Seal the joint of an electronics box that hangs hood down under a sprayer's tank; it is described here hood up. Sizes are from the box's middle, x along and y across.

The base's rim is 138 × 68 mm outside at its foot, with 6 mm corners. Its draft leaves the top 137.5 × 67.5 mm outside and 2.2 mm wide. The circuit board lies inside it, flush with its top. The hood covers the full 138 × 68 mm. Its hollow spans x ±66.5 and y −31.5 to 9.5, and the rest of its underside is a flat shelf. Six cable sockets stand up from the board through that shelf, all centred on y 21:

- 12.5 × 11.8 mm at x −54 and 0
- 12.8 × 9.8 mm at x ±18
- 8.4 × 11 mm at x ±36

The shelf's openings are 0.4 mm larger all round. When the hood is screwed down, 1.4 mm remains between the two sides. The screws are outside the outline. Expect spray mist, hosing and occasional opening for service; 20,000 a year.

The gap is fixed at 1.4 mm and one side of it is partly a circuit board, so the seal must be soft. I use closed-cell foam, 2 mm thick. It is squeezed by 30%, enough to follow the small step between rim and board without bending the board.

A flat sheet with straight-sided holes suits a steel-rule die, which cuts outline and windows in one stroke.

The outline follows the hood's. One large opening follows the hood's hollow and leaves strips 2.5 mm wide along the back and the ends, of which 2.2 mm bear on the rim. Loose, these strips would sag from the hanging base and could slip into the hollow as the hood comes up, so the foam is self-adhesive on the side toward the base. The side toward the hood is plain: the hood comes off for service and the seal stays on the base. It sticks to the board too, so a change of board takes a new seal. Towards the front the foam covers the whole shelf.

Each socket has its own window, 0.2 mm smaller than the socket on every side. The foam therefore hugs the socket and closes the 0.4 mm clearance in the hood. Between neighbouring windows at least 5.7 mm of foam remains, so the sheet does not tear when it is pulled over the sockets.

CAD program (CadQuery, mm):

```python
"""Spray gasket."""

import cadquery as cq

WALL = 2.5
MODULE_L = 138
MODULE_W = 68
FOAM_T = 2
FOAM_GRIP = 0.2
HOOD_STEP = 12
SOCKET_Y = 21
SOCKET_BODY = {2: (8.1, 7), 4: (8.4, 11), 6: (12.8, 9.8), 8: (12.5, 11.8), "SMA": (7, 7)}  # JST JWPF (latched, IPX7) by its pins, and a sealed SMA
SOCKETS = {  # kind and place along the board's edge
    "Distribution": {"J1": (8, 56), "J2": (8, -56), "J3": (8, 12), "J4": (4, -12), "J5": (4, 34), "J6": (6, -34)},
    "Flight": {"J1": (8, 14), "J2": (4, -18), "J3": (4, -4), "J4": (4, 32), "J5": (2, 47), "J6": (2, -47), "J7": ("SMA", 60), "J8": ("SMA", -60), "J9": (4, -32)},
    "Spray": {"J1": (8, -54), "J2": (8, 0), "J3": (6, 18), "J4": (6, -18), "J5": (4, 36), "J6": (4, -36)}}

module = "Spray"

# self-adhesive on the face at z = 0, toward the base
gasket = cq.Workplane("XY").rect(MODULE_L, MODULE_W).extrude(FOAM_T).edges("|Z").fillet(6)

hood_y0, hood_y1 = WALL - MODULE_W / 2, HOOD_STEP - WALL
hood_room = (
    cq.Workplane("XY")
    .center(0, (hood_y0 + hood_y1) / 2)
    .rect(MODULE_L - 2 * WALL, hood_y1 - hood_y0)
    .extrude(FOAM_T)
    .edges("|Z and <Y").fillet(3.5)
    .edges("|Z and >Y").fillet(2)
)
gasket = gasket.cut(hood_room)

for kind, x in SOCKETS[module].values():
    w, h = SOCKET_BODY[kind]
    window = (
        cq.Workplane("XY")
        .center(x, SOCKET_Y)
        .rect(w - 2 * FOAM_GRIP, h - 2 * FOAM_GRIP)
        .extrude(FOAM_T)
        .edges("|Z").fillet(0.5)
    )
    gasket = gasket.cut(window)

result = gasket
```
